Front frame of a 14-inch CRT monitor; 4,000 a year. Datum: centre line x, front face y = 0, shelf z = 0 (mm).

- Tube: face curved to R800 about a vertical axis, foremost at y 14, centre z 175. Show 267 × 200. Lug fronts at y 38, x ±155.7, z 53.4 and 296.6; 4.8 tapping screws. Steel behind the lugs carries the weight.
- Cover: 1 mm steel U, outside 346 wide, top z 307, front edge y 56.2.
- Tray: 326 wide, underside z 8, from y 30, sides to z 44.
- Guards: 6 mm sleeves at x ±164, z 14 and 38, between y 20 and 23.
- Keys, 7 square: x −42.5 to 29.5 by 12, z 33.5 and 22.5, lower fifth absent. Knobs, 9 round: x 46.5 to 121.5 by 15, z 30. Button, 7.5 square: x 136.5, z 30.
- Lamp lens: 22 × 11, z 294.5.
- Boards on 2.9 screws: controls y 33, switch y 43, lamp y 8.5; speaker y 31.

Mains parts sit behind it.

With mains behind it and this many seats at different depths, the frame is one injection moulding in flame-retardant ABS, with 3 mm main walls and 1 degree of draft. The mould parts at the seam with the cover, y = 56, and every hole runs front to back, so it needs no slides.

The opening narrows from 329 × 216 at the front to 296 × 200, and its edge follows the glass 1.5 mm away, so the face is never clamped. The lug bosses are 9.6 mm across with a 3.9 mm hole for the 4.8 screws, and ribs tie them to the side walls.

Below the picture the front steps back to y = 20, where the guards seat. Keys, knobs and button get 0.5 mm of clearance all round. Board bosses are 6 mm with 2.4 mm holes. A 5 mm lip goes inside the cover, tapered 6 degrees to lead it on.

The model, in FreeCAD:

```python
"""Bezel."""

from math import radians, sqrt, tan

import FreeCAD as App
import Part
from FreeCAD import Vector

width = 346
top = 307
sheet, wall, draft = 1, 3, 1  # sheet is the thickness of the steel cover
seam_y = 56
cover_play = 0.3
brow_z, chin_z, strip_y, chin_y, lip = 45, 4.5, 20, 38, 5
screen_z, mouth, opening = 175, (329, 216), (296, 200)
tally_z, tally = 294.5, (22, 11)
field_z, field_deep, cloth_x, label_x = (13, 44), 0.5, (-149, -55.5), (-50, 149)
inside_y = strip_y + wall
key = 7
key_pitch = 12
key_x = -42.5
key_z = (33.5, 22.5)
keys = [(key_x + i * key_pitch, z) for z in key_z for i in range(7) if (i, z) != (4, key_z[1])]
knob_d = 9
knob_pitch = 15
knob_x = 46.5
knob_z = 30
knobs = [(knob_x + i * knob_pitch, knob_z) for i in range(6)]
button = 7.5
button_at = (knob_x + 6 * knob_pitch, knob_z)
play = 0.5
handle_x = 164
handle_z = (14, 38)
handle_legs, sleeve_d = [(s * handle_x, z) for s in (-1, 1) for z in handle_z], 6  # steel sleeves take the screws' pull off the plastic
face_y = 14
face_gap = 1.5
face_r = 800
lug_y = 38
lug_x = 311.4 / 2
lug_z = 243.2 / 2
lugs = [(s * lug_x, screen_z + v * lug_z) for s in (-1, 1) for v in (-1, 1)]
tray_x = 163
flange_x = width / 2 - sheet - cover_play  # outside
control_y = 33
control_screws = [(-53, 28), (key_x + 4 * key_pitch, key_z[1]), (39, 15.5), (84, 15.5), (114, 15.5)]
switch_y = 43
switch_screws = [(button_at[0], knob_z + s * 12) for s in (-1, 1)]
tally_y = 8.5
tally_screws = [(-19, tally_z), (19, tally_z)]
speaker_at, speaker_y, speaker_ears = (-104, 27), 31, 41
speaker_screws = [(speaker_at[0] + s * speaker_ears, speaker_at[1]) for s in (-1, 1)]
BACK = Vector(0, 1, 0)
FRONT = Vector(0, -1, 0)


def span(y, x0, z0, x1, z1, r):
    """A rounded rectangle between two corners, upright at y."""
    c = r * (1 - sqrt(0.5))
    points = [
        Vector(x, y, z)
        for x, z in (
            (x0, z0 + r), (x0 + c, z0 + c), (x0 + r, z0),
            (x1 - r, z0), (x1 - c, z0 + c), (x1, z0 + r),
            (x1, z1 - r), (x1 - c, z1 - c), (x1 - r, z1),
            (x0 + r, z1), (x0 + c, z1 - c), (x0, z1 - r),
        )
    ]
    edges = []
    for i in range(0, 12, 3):
        edges.append(Part.Arc(*points[i:i + 3]).toShape())
        edges.append(Part.makeLine(points[i + 2], points[(i + 3) % 12]))
    return Part.Wire(edges)


def oblong(y, z, w, h, r):
    """A rounded rectangle about the middle of the bezel, upright at y."""
    return span(y, -w / 2, z - h / 2, w / 2, z + h / 2, r)


def wedge(y0, y1, x0, z0, x1, z1, dx, dz):
    """A block whose sides close in by dx and dz on the way from y0 to y1."""
    near = (y0, x0, z0, x1, z1)
    far = (y1, x0 + dx, z0 + dz, x1 - dx, z1 - dz)
    (ya, xa0, za0, xa1, za1), (yb, xb0, zb0, xb1, zb1) = sorted((near, far))
    return Part.makeWedge(xa0, ya, za0, zb0, xb0, xa1, yb, za1, zb1, xb1)


def prism(y0, y1, x0, z0, x1, z1, r=0, taper=0):
    """A block with corners of radius r, narrowing by its taper from y0 to y1."""
    inset = abs(y1 - y0) * tan(radians(taper))
    if not r:
        return wedge(y0, y1, x0, z0, x1, z1, inset, inset)
    if not taper:
        return Part.Face(span(y0, x0, z0, x1, z1, r)).extrude(Vector(0, y1 - y0, 0))
    wide = wedge(y0, y1, x0, z0 + r, x1, z1 - r, inset, 0)
    pieces = [wedge(y0, y1, x0 + r, z0, x1 - r, z1, 0, inset)]
    for x, z, side in (
        (x1 - r, z0 + r, Vector(1, 0, 0)),
        (x0 + r, z0 + r, Vector(0, 0, -1)),
        (x0 + r, z1 - r, Vector(-1, 0, 0)),
        (x1 - r, z1 - r, Vector(0, 0, 1)),
    ):  # a quarter cone in each corner
        a, b = Vector(x, y0, z), Vector(x, y1, z)
        section = Part.Face(Part.makePolygon([a, a + side * r, b + side * (r - inset), b, a]))
        pieces.append(section.revolve(a, BACK, 90))
    return wide.fuse(pieces).removeSplitter()


def drafted(y, points, d, long, grow=0.5):
    """Posts or pins, d across at y, that grow by their draft on the way to the front."""
    end_r = d / 2 + long * tan(radians(grow))
    return [Part.makeCone(d / 2, end_r, long, Vector(x, y, z), FRONT) for x, z in points]


def behind_face():
    return Part.makeCylinder(face_r + face_gap, top, Vector(0, face_y + face_r, 0), Vector(0, 0, 1))


def splay(grow):
    """The funnel from the bezel's mouth back to the tube's curved face."""
    last = oblong(lug_y, screen_z, opening[0] + 2 * grow, opening[1] + 2 * grow, 4 + grow)
    core = Part.Face(last).extrude(FRONT * lug_y).common(behind_face())
    rim = min(core.Faces, key=lambda face: face.CenterOfMass.y).OuterWire
    first = oblong(0, screen_z, mouth[0] + 2 * grow, mouth[1] + 2 * grow, 1 + grow)
    return Part.makeLoft([first, rim, last], True, True)


def slot(x, z, long, w):
    """An upright slot through the control strip."""
    r, h = w / 2, (long - w) / 2
    a, b = Vector(x - r, inside_y, z + h), Vector(x + r, inside_y, z + h)
    c, d = Vector(x + r, inside_y, z - h), Vector(x - r, inside_y, z - h)
    outline = Part.Wire([
        Part.Arc(a, Vector(x, inside_y, z + h + r), b).toShape(),
        Part.makeLine(b, c),
        Part.Arc(c, Vector(x, inside_y, z - h - r), d).toShape(),
        Part.makeLine(d, a),
    ])
    return Part.Face(outline).extrude(FRONT * wall)


def bezel_body():
    """The bezel's outer shape, with the recesses of its front."""
    half = width / 2
    body = prism(seam_y, 0, -half, chin_z, half, top, 2, draft)
    body = body.cut(prism(-1, strip_y, -half - 5, -5, half + 5, brow_z + 0.4, 0, draft))
    face = min(body.Faces, key=lambda face: face.CenterOfMass.y)
    body = body.makeFillet(0.8, face.Edges).cut(splay(0))
    for x0, x1 in (cloth_x, label_x):
        body = body.cut(prism(strip_y + field_deep, strip_y, x0, field_z[0], x1, field_z[1], 1))
    return body


half, end = width / 2, seam_y + lip
room = half - wall + lip * tan(radians(draft))

body = bezel_body().fuse(
    prism(seam_y, end, -flange_x, brow_z + 1, flange_x, top - half + flange_x, 1.5, 6)
)  # the lip's taper leads the cover on

# the hollow back
hollow = prism(end, wall, -room, brow_z + wall - 1.3, room, top - half + room, 2, draft).fuse([
    prism(end, inside_y, -room, chin_z + wall - 0.5, room, brow_z + 0.4, 1.5, draft),
    prism(end, inside_y, -tray_x - 1, brow_z - 5, tray_x + 1, brow_z + 10, 0, draft),
    prism(end, chin_y, -half - 5, -5, half + 5, brow_z + 0.4, 0, draft),
]).removeSplitter()
hollow = hollow.cut(splay(wall + 0.3).cut(behind_face()))
body = body.cut(hollow).removeSplitter()

for x, z in lugs:  # tube bosses, ribbed to the side walls and flattened to clear the brow's floor
    out = 1 if x > 0 else -1
    boss = drafted(lug_y, [(x, z)], 9.6, lug_y - 2)[0]
    boss = boss.common(prism(lug_y, 0, -half, screen_z - lug_z - 4, half, top, 0, -0.5))
    x0, x1 = sorted((x, out * (half - 2.4)))
    rib = prism(lug_y - 2, 2, x0, z - 0.7, x1, z + 0.7, 0, -0.5)
    body = body.fuse(boss).fuse(rib).cut(drafted(lug_y, [(x, z)], 3.9, lug_y - wall, -0.5))

for y, root, points in (
    (control_y, inside_y, control_screws),
    (switch_y, inside_y, switch_screws),
    (speaker_y, inside_y, speaker_screws),
    (tally_y, wall, tally_screws),
):
    body = body.fuse(drafted(y, points, 6, y - root + 0.5))  # board and speaker bosses
    body = body.cut(drafted(y, points, 2.4, y - root + 0.7, -0.5))

key_r = key / 2 + play
key_holes = [prism(inside_y, strip_y, x - key_r, z - key_r, x + key_r, z + key_r, 0.6) for x, z in keys]
knob_holes = [Part.makeCylinder(knob_d / 2 + play, wall, Vector(x, inside_y, z), FRONT) for x, z in knobs]
button_r = button / 2 + play
button_hole = prism(
    inside_y, strip_y,
    button_at[0] - button_r, button_at[1] - button_r,
    button_at[0] + button_r, button_at[1] + button_r,
    0.6,
)
handle_holes = [
    Part.makeCylinder((sleeve_d + play) / 2, wall, Vector(x, inside_y, z), FRONT) for x, z in handle_legs
]
sound_slots = [slot(speaker_at[0] + (i - 5) * 6, speaker_at[1], 20, 3) for i in range(11)]
body = body.cut(key_holes + knob_holes + [button_hole] + handle_holes + sound_slots)
body = body.cut(Part.Face(oblong(wall, tally_z, tally[0] + 0.3, tally[1] + 0.3, 0.6)).extrude(FRONT * wall))

result = body.removeSplitter()
Part.show(result)
```
